Two thin leads, 1.4 across and 2 apart, leave the top of a motor's brake housing at z = 0, and need an outlet that seals them and holds them against a tug. The outlet is in two halves that meet at z = 0; this is the rear half, and the front one reaches to z = -5.6. The housing's top is flat, y = 0, with a 5.2 lead hole centred at z = -1.2 and two M2 threads, 5 deep, at z = -3.2 and x = ±5.8. The lead hole is filled to the top with epoxy, which seals it and anchors the leads. A rubber grommet, 7 long, 5 wide and 5.8 high, surrounds the leads and is squeezed between the halves. Two 2.2 mm screws for plastics, 10 long, come from the front half at x = ±6.6, y = 4.6. Height is limited to 20. Splashing water, 20,000 a year.

The only threads in the housing's top lie ahead of the joint between the halves. Two tongues, 2.2 thick, therefore reach forward from this half to the M2 screws. Their holes are countersunk, so the front half can lie over the heads. The tongues start 3.3 from the centre and pass the 5.2 lead hole on both sides.

It is moulded in glass-filled PBT, with a slide for the front face and the pilot holes. The slide lies over the tongues and draws forward, so it can't form their countersinks; these are cut after moulding.

The half chamber is 4.6 wide and 3.3 long, which squeezes the grommet by 0.2 a side once the halves close. It is 6.8 high, 1 more than the grommet, because rubber needs somewhere to go. A smaller slot through the 1.2 roof lets the leads out and keeps the grommet in.

The outside is 8 high and slopes at the back. The pilots are 1.75 across and 5 deep; the screws enter by 10 - 5.6 = 4.4. Two hollows from below, 2.4 high, thin the solid corners under the pilots against sink marks.

CAD program (CadQuery, mm):

```python
"""Brake outlet. The rear half; its two tongues are screwed to the housing and lie under the front half."""

import math
import cadquery as cq

M2_CLEAR = 2.4
TAPPING_PILOT = 1.75
MOULD_DRAFT = 1
CLAMP_AT, SPLIT_AT, BRAKE_OUTLET_END, BRAKE_OUTLET_SLOPE = 38.4, 44, 51, 1.9
BRAKE_OUTLET_W, BRAKE_OUTLET_H, BRAKE_OUTLET_LEAN, OUTLET_EDGE = 21.6, 8, 0.4, 0.6
CLAMP_SCREW_X, CLAMP_SCREW_H, CLAMP_PILOT_DEPTH = 6.6, 4.6, 5
TONGUE_X, TONGUE_T, TONGUE_SCREW_AT, TONGUE_SCREW_X = (3.3, 9), 2.2, 40.8, 5.8
COUNTERSINK = 4.5
HOLLOW_W, HOLLOW_L, HOLLOW_H = 5, 3.4, 2.4  # cored from below
CHAMBER_W, CHAMBER_L, CHAMBER_H = 4.6, 6.6, 6.8
WIRE_SLOT_W, WIRE_SLOT_L = 3.8, 5.2


def tan(degrees):
    return math.tan(math.radians(degrees))


def level(y):
    """The plane at height y, facing up; its x is the piece's z and its y the piece's x."""
    return cq.Workplane(cq.Plane(origin=(0, y, 0), xDir=(0, 0, 1), normal=(0, 1, 0)))


def rounded_rect(length, width, radius):
    return cq.Sketch().rect(length, width).vertices().fillet(radius)


def brake_outlet_shell():
    """Both halves of the brake outlet as one; z = 0 at the split, y = 0 on the housing's top."""
    front, rear = CLAMP_AT - SPLIT_AT, BRAKE_OUTLET_END - SPLIT_AT

    def outline(back, lean):
        half, taper = BRAKE_OUTLET_W / 2 - lean, -front * tan(MOULD_DRAFT)
        return [(front, taper - half), (0, -half), (back, -half), (back, half), (0, half), (front, half - taper)]

    body = (
        level(0)
        .polyline(outline(rear, 0)).close()
        .workplane(offset=BRAKE_OUTLET_H)
        .polyline(outline(rear - BRAKE_OUTLET_SLOPE, BRAKE_OUTLET_LEAN)).close()
        .loft(ruled=True)
    )
    body = body.edges().filter(lambda e: e.Center().y > 0.1 and abs(e.Center().z) > 0.1).fillet(OUTLET_EDGE)
    chamber = level(0).placeSketch(rounded_rect(CHAMBER_L, CHAMBER_W, 0.5)).extrude(CHAMBER_H, taper=MOULD_DRAFT)
    wire_slot = level(CHAMBER_H).placeSketch(rounded_rect(WIRE_SLOT_L, WIRE_SLOT_W, 0.8)).extrude(BRAKE_OUTLET_H)
    return body.cut(chamber).cut(wire_slot)


def tongues():
    inner, outer = TONGUE_X
    return (
        cq.Workplane("XY")
        .pushPoints([(side * (inner + outer) / 2, TONGUE_T / 2) for side in (-1, 1)])
        .rect(outer - inner, TONGUE_T)
        .extrude(CLAMP_AT - SPLIT_AT)
    )


rear_half = cq.Workplane("XY").box(50, 50, 50, centered=(True, True, False))
hollow = rounded_rect(HOLLOW_L, HOLLOW_W, 0.6)
hollows = (
    level(0)
    .placeSketch(*[hollow.moved(cq.Location((CHAMBER_L / 2, side * CLAMP_SCREW_X, 0))) for side in (-1, 1)])
    .extrude(HOLLOW_H, taper=MOULD_DRAFT)
)

result = (
    brake_outlet_shell()
    .intersect(rear_half)
    .union(tongues())
    .copyWorkplane(level(TONGUE_T))
    .pushPoints([(TONGUE_SCREW_AT - SPLIT_AT, side * TONGUE_SCREW_X) for side in (-1, 1)])
    .cskHole(M2_CLEAR, COUNTERSINK, 90)
    .copyWorkplane(cq.Workplane("XY"))
    .pushPoints([(side * CLAMP_SCREW_X, CLAMP_SCREW_H) for side in (-1, 1)])
    .circle(TAPPING_PILOT / 2)
    .cutBlind(CLAMP_PILOT_DEPTH)
    .cut(hollows)
)
```
